Core of a dispenser's plunger, moving in a ground glass cylinder of 11.3 mm bore. A thin PTFE cup on its lower end does the sealing. Heights are from the cup's inner floor.

- Cup: 9.5 mm bore to 3.6; 10.2 mm from 4.8 to 10.9; then inward barbs of 9.5 mm up to 13.5. Slits from 5 upward part it into four springy fingers.
- A 7 x 1.5 O-ring at 2.5 presses the cup outward and needs 20% squeeze.
- Air caught while fitting the cup must escape to the dry side above it.
- Steel rod from above: 6 mm, shoulder at 38.5, with a 4 mm stud 10 mm long and a 2 x 10 mm cross pin 6 mm below the shoulder.
- Push 100 N onto a flat stop under the cup; pull 20 N.
- Must not scratch the glass.
- 121 °C steam; 10,000 a year.

If the piston leans, it touches the ground bore, so it is PTFE, which slides on glass without marking it. It is turned from bar. At 10.8 mm it has 0.25 mm of clearance all round and leaves the sealing to the cup.

The lower end follows the cup's inside with 0.05 mm of play on the diameter. A groove 7.1 mm across leaves the O-ring 1.2 mm, a 20% squeeze. This is also the thinnest section: 100 N on 38 mm² is 2.6 MPa. Under the rod's shoulder, on 16 mm², it is 6.2 MPa. Higher up, a 10.15 mm collar ends in a square step, and the barbs catch behind it.

A 1.5 mm hole leads up from the end face to a 2 mm cross hole above the cup, which lets the trapped air out.

The rod's stud goes into a 3.95 mm socket that only centres it; the cross pin carries the pull. With 6 mm of the pin in PTFE, 20 N gives 1.7 MPa.

CAD program (OpenSCAD, mm):

```openscad
// Piston. z = 0 is the underside of the cup (here the jacket), 1.5 mm below the cup's inner floor.

$fn = 96;

GROOVE_GAP = 1.2;
GROOVE_W = 2;
BORE = 11.3;
PISTON_D = 10.8;
PISTON_H = 40;
CORE_D = 9.5;
RING_AT = 4;
AIR_D = 1.5;  // lets the air out from under the jacket, through a cross hole on the dry side
AIR_Z = 18;
JACKET_FACE = 1.5;
JACKET_BARB = 0.35;
BARB_Z = 12.4;
BARB_GROOVE = 3;
JACKET_PLAY = 0.05;
FINGER_BORE = 10.2;
RAMP_Z = 6.3;
STUD_SOCKET = 3.95;
STUD_H = 10;
PIN_D = 2;
PIN_DOWN = 6;
eps = 0.01;

r = PISTON_D / 2;
core = (CORE_D - JACKET_PLAY) / 2;
collar = (FINGER_BORE - JACKET_PLAY) / 2;
root = CORE_D / 2 - GROOVE_GAP;
low = RING_AT - GROOVE_W / 2;
high = RING_AT + GROOVE_W / 2;
ledge = BARB_Z - JACKET_PLAY;
neck = collar - JACKET_BARB;

// A drilled hole along +z, with its 118 degree point.
module drilled(d, depth) {
    rotate_extrude()
        polygon([[0, -eps], [d / 2, -eps], [d / 2, depth], [0, depth + 0.3 * d]]);
}

module piston() {
    difference() {
        rotate_extrude()
            polygon([
                [0, JACKET_FACE], [core - 0.4, JACKET_FACE], [core, JACKET_FACE + 0.6],
                [core, low], [root, low], [root, high], [core, high],
                [core, RAMP_Z], [collar, RAMP_Z + 1],
                [collar, ledge], [neck, ledge], [neck, ledge + BARB_GROOVE], [r, ledge + BARB_GROOVE],
                [r, PISTON_H - 0.5], [r - 0.5, PISTON_H], [0, PISTON_H]
            ]);
        translate([0, 0, PISTON_H])
            rotate([180, 0, 0])
                drilled(STUD_SOCKET, STUD_H + 1);
        translate([0, 0, JACKET_FACE])
            drilled(AIR_D, AIR_Z - JACKET_FACE);
        for (z = [PISTON_H - PIN_DOWN, AIR_Z])
            translate([0, 0, z])
                rotate([90, 0, 0])
                    cylinder(d = PIN_D, h = BORE, center = true);
    }
}

piston();
```
